- Leads a 5 mm cable through the middle of a robot's elbow drive, and tells an angle sensor how far the forearm has turned.
- Datum: the joint face between the two arm links, on the elbow axis; z toward the forearm.
- It is held in the forearm's gear cover, in an 8.1 mm bore from z 43.3 to 49.5, where the cable way starts.
- Around it turns a steel shaft, bore 8.5 mm, from z −34 to 43, at about 32 rpm.
- A sensor ring, bore 8.04 mm, sits on it at z −35 to −39.
- A slip ring's elastic sleeve, for 8 mm, grips it from z −41 to −47.
- Drag of sensor and slip ring: up to 0.05 N m. The sensor's error from twist should stay under 0.05°.
- 10 a year.

Sleeve, sensor ring and shaft all call for 8 mm outside, which leaves 0.25 mm to the turning shaft. Inside, the cable wants as much room as it can get. I take drawn stainless tube with a 0.5 mm wall: its 7 mm bore leaves the cable 1 mm all round.

So thin a wall is stiff enough. Over the 80 mm from the cover to the sensor ring, 0.05 N m twists it by 50 × 80 / (166 × 75 000) = 0.0003 rad, about 0.02°. An aluminium tube of the same size would twist nearly three times as much, just over the limit.

The tube is sawn to 96.5 mm, from the cable way to the end of the slip ring's sleeve. Both mouths are chamfered 0.3 mm inside, so that they don't cut the cable. It has no shoulders or holes; the 6 mm in the cover are glued. The bore's 0.1 mm of play would let the tube lean by 0.1 × 77 / 6.2 = 1.2 mm at the shaft's far end, where only 0.25 mm is free. So a jig must hold it in line with the elbow axis, within 0.1 mm at its free end, until the glue has set.

The part in FreeCAD (millimetres):

```python
"""Wire tube."""

import FreeCAD as App
import Part
from FreeCAD import Vector

WIRE_TUBE = (7, 8, -47, 49.5)


def make_wire_tube():
    bore, d, low, high = WIRE_TUBE
    base = Vector(0, 0, low)
    tube = Part.makeCylinder(d / 2, high - low, base)
    tube = tube.cut(Part.makeCylinder(bore / 2, high - low, base))
    rims = [
        e
        for e in tube.Edges
        if isinstance(e.Curve, Part.Circle) and abs(e.Curve.Radius - bore / 2) < 0.01
    ]
    return tube.makeChamfer(0.3, rims)


result = make_wire_tube()
Part.show(result)
```
